The patient's calves rest on the leg housing of a tilt table, and someone may sit there during a transfer. This cover closes the foot half of that face.

Datum: the housing's foot-end face, its centre line, and the top edges of its side strips.
- The strips' outer faces are 243 mm either side of centre.
- Screws: M4, 234 mm either side, at 83 and 507 mm.
- Four ribs will be welded underneath, at 130, 260, 390 and 520 mm. They carry a seated 135 kg patient. A stringer on each side, 222.5 to 226.5 mm from centre, joins their ends and takes the load to the screw posts.
- The next cover begins at 555 mm. Its face is 8 mm below the datum, but the middle slopes up from 115 mm either side and is 2 mm below from 70 mm inward.
- A foot carriage slides over the cover, 5.5 mm above the datum.
- Wiped daily; no edge may catch skin or cloth.
- 100 a year.

The ribs carry the person; the sheet only spans the 130 mm between them. With 1,324 N spread over about 400 x 300 mm, and each bay taken as simply supported, a 2 mm sheet sees roughly 35 MPa (0.011 x 130² / 8, over 2² / 6). Even softened beside a weld, 5052 yields only at about 65 MPa. Aluminium 5052 is light, folds well and takes the welded ribs. Two millimetres also leave 3.5 mm under the sliding carriage.

The blank is laser-cut, 492 mm wide, so it laps the side strips by 3 mm each side. Four 4.5 mm holes take the screws.

The head edge has to meet a neighbour of two heights. At the sides, the last 20 mm or so are folded down to the lower face, so a calf or a trouser leg slides over the joint. In the middle the neighbour stands higher, and its edge would stick up about 5 mm above a folded one. There a 220 mm wide tongue stays flat and ends 0.5 mm short of the next cover. A 2 mm slit on each side frees it from the fold.

A plain flat tongue would catch skin and cloth: its corners would stand about 9 mm above the next cover, with about 7 mm open beneath. So its end is turned down 11 mm, which takes it 1 mm below the next cover's sides. After folding, a 2 mm cheek is welded into each slit, from the tongue's face down to the fold, and its outer edges are dressed to a 1.5 mm round. What remains is a closed step with a rounded top, 4 mm high in the middle and 9.6 mm at the corners. Square corners at the foot end would catch too, so they have a 5 mm radius. Every other cut edge is broken by 0.5 mm. The program draws the broken and dressed edges square.

The model, in CadQuery:

```python
"""Lower cover.

x = 0 is the centre line, y runs toward the head end and z up from the housing.
The housing's foot-end face is at y = -600, the side strips' top edges at z = 93.
"""

import math
import cadquery as cq

SIDES = {1: "left", -1: "right"}
WALL = 3
SPINE_Y = (-597, 497)
HOUSING_HALF = 250
COVER_T = 2
UPPER_FACE = 85
LOWER_FACE = 95
COVER_STEP = -45
UPPER_POSTS = (334, -5)
POST_W = 16
STRIP_X = 240
SLOT_END = UPPER_POSTS[1] - POST_W / 2
LOWER_POST_T = 12
LOWER_POST_REACH = 80
LOWER_POSTS = ((SLOT_END, -1), (SPINE_Y[0], 1))  # root, and the way along y
CLEAR = {3: 3.4, 4: 4.5, 5: 5.5, 6: 6.6, 8: 9}

LOWER_COVER_SCREWS = [(s * (STRIP_X - LOWER_POST_T / 2), root + way * LOWER_POST_REACH) for s in SIDES for root, way in LOWER_POSTS]

middle, half = LOWER_FACE - COVER_T / 2, HOUSING_HALF - 4
under, end, low = LOWER_FACE - COVER_T, COVER_STEP - 0.5, LOWER_FACE - 11  # of the tongue

# the sheet's section: flat, then sloping down to the step
foot, bend, tip = SPINE_Y[0] - WALL, COVER_STEP - 20, COVER_STEP - 1
slope = math.atan2(middle - UPPER_FACE, tip - bend)
mitre = COVER_T / 2 * math.tan(slope / 2)
dy, dz = COVER_T / 2 * math.sin(slope), COVER_T / 2 * math.cos(slope)

# cut edges are broken by 0.5, and the cheeks dressed to a round of 1.5; they are drawn square
cover = (
    cq.Workplane("YZ")
    .polyline([
        (foot, LOWER_FACE),
        (bend + mitre, LOWER_FACE),
        (tip + dy, UPPER_FACE + dz),
        (tip - dy, UPPER_FACE - dz),
        (bend - mitre, under),
        (foot, under),
    ])
    .close()
    .extrude(half, both=True)
)
cover = cover.edges(cq.selectors.NearestToPointSelector((0, bend + mitre, LOWER_FACE))).fillet(3 + COVER_T / 2)
cover = cover.edges(cq.selectors.NearestToPointSelector((0, bend - mitre, under))).fillet(3 - COVER_T / 2)
cover = cover.edges("|Z").fillet(5)  # the foot-end corners

cover = cover.cut(
    cq.Workplane("XY", origin=(0, COVER_STEP - 10, UPPER_FACE - 5))
    .rect(2 * 112, 30)
    .extrude(LOWER_FACE - UPPER_FACE + 5)
)

# the tongue with its end turned down, and the cheeks that fill its slits: drawn as a block, then hollowed
tongue = (
    cq.Workplane("YZ")
    .polyline([(COVER_STEP - 25, LOWER_FACE), (end, LOWER_FACE), (end, low), (COVER_STEP - 25, under)])
    .close()
    .extrude(112, both=True)
    .edges(">Y and >Z")
    .fillet(4)
)
hollow = (
    cq.Workplane("YZ")
    .polyline([(COVER_STEP - 25, under), (end - COVER_T, under), (end - COVER_T, low - 1), (COVER_STEP - 25, low - 1)])
    .close()
    .extrude(110, both=True)
    .edges(">Y and >Z")
    .fillet(2)
)
cover = cover.union(tongue.cut(hollow))

result = cover.cut(
    cq.Workplane("XY", origin=(0, 0, LOWER_FACE))
    .pushPoints(LOWER_COVER_SCREWS)
    .circle(CLEAR[4] / 2)
    .extrude(-COVER_T)
)
```
